Each pipette's volume counter uses two of these pinions to pass a carry from one number ring to the next, so we need 200,000 a year. They turn freely on one fixed 1.5 mm steel axle, 6.8 mm apart.

The acetal rings turn about a parallel axis 9.8 mm away. Measure x along the axle from the lower end of the driven ring's teeth:

- Driven ring: 20 teeth, module 0.7, 20°, from 0 to 1.3 mm, with a 15 mm drum below them.
- Driving ring: two such teeth from 1.4 to 2.5 mm, then a smooth 14.9 mm drum. A notch in the drum, in line with the gap between the teeth, runs to 3.8 mm.

Once per turn, the driving ring must advance the driven one by 36°. At all other times its drum must keep the pinion from turning.

Moving rails pass 3.8 mm to either side of the axle. The only load is the rings' friction, at 4–40 °C.

A step of 36° is two of the driven ring's 20 teeth, and the driving ring has two teeth to give it. With eight teeth the pinion makes a quarter turn each time and always stops in the same attitude.

All eight teeth are 2.2 mm long, to span both rings' teeth. Every second one runs on for another 1.3 mm. Two of these long teeth straddle the smooth drum, about 0.1 mm off it, and lock the pinion until the notch lets one through. The short teeth stop 0.2 mm before the drum's face.

The rings are acetal, so I mould the pinion in PA6 to avoid acetal rubbing on acetal.

The bore is 1.66 mm, 0.08 mm clear a side. A plain 3.2 mm hub makes the pinion 6.6 mm long and holds its tilt to 0.16/6.6, or 1.4°; the toothed part alone would allow 2.6°. The hub's end tapers to 2.4 mm, to pass inside the gate mark on the next pinion's face.

The part in FreeCAD (millimetres):

```python
"""Carry pinion, along X from its lower end: x = 0 here is x = 0.1 mm in the brief."""

import math
import FreeCAD as App
import Part
from FreeCAD import Vector

PLAY = 0.1
RING_PITCH = 6.8
MODULE = 0.7
CARRY_TEETH = 8
TOOTH_WIDTH = 1.3
SECTOR = 1.1
LOCK = 1.3
AXLE_D = 1.5

X_AXIS = Vector(1, 0, 0)
pitch, pressure, backlash = MODULE * CARRY_TEETH / 2, math.radians(20), 0.1 * MODULE
base, root, tip = pitch * math.cos(pressure), pitch - 1.25 * MODULE, pitch + MODULE
thickness = MODULE * math.pi / 2 - backlash


def turned(*corners):
    """Revolves an outline of (x, radius) about X."""
    points = [Vector(x, r, 0) for x, r in corners]
    face = Part.Face(Part.makePolygon(points + points[:1]))
    return face.revolve(Vector(0, 0, 0), X_AXIS, 360)


def flank(r, side):
    """The point of an involute flank at radius r."""
    roll = math.acos(min(base / r, 1))
    half = thickness / (2 * pitch) + math.tan(pressure) - pressure - math.tan(roll) + roll
    return Vector(0, r * math.cos(half), side * r * math.sin(half))


def tooth(angle, length):
    """An involute tooth at the given angle, from x = 0."""
    foot = Part.makePolygon([flank(base, 1), flank(root - 0.2, 1), flank(root - 0.2, -1), flank(base, -1)])
    arcs = [
        Part.Arc(flank(base, -1), flank((base + tip) / 2, -1), flank(tip, -1)),
        Part.Arc(flank(tip, -1), Vector(0, tip, 0), flank(tip, 1)),
        Part.Arc(flank(tip, 1), flank((base + tip) / 2, 1), flank(base, 1)),
    ]
    face = Part.Face(Part.Wire(foot.Edges + [arc.toShape() for arc in arcs]))
    return face.extrude(Vector(length, 0, 0)).rotated(Vector(0, 0, 0), X_AXIS, angle)


short, end = TOOTH_WIDTH + SECTOR - 2 * PLAY, RING_PITCH - 2 * PLAY
bore = AXLE_D / 2 + 0.08

# the hub's end tapers, to pass inside the gate's vestige on the next pinion
hub = turned(
    (0, bore), (0, root), (short + LOCK, root), (short + LOCK, 1.6),
    (end - 1, 1.6), (end, 1.2), (end, bore),
)
# the seam of the root cylinder lies under a long tooth
hub.rotate(Vector(0, 0, 0), X_AXIS, 45)

# every other tooth runs on through the lock
teeth = [tooth(angle, short) for angle in range(0, 360, 90)]
teeth += [tooth(angle, short + LOCK) for angle in range(45, 360, 90)]

result = hub.multiFuse(teeth).removeSplitter()
Part.show(result)
```
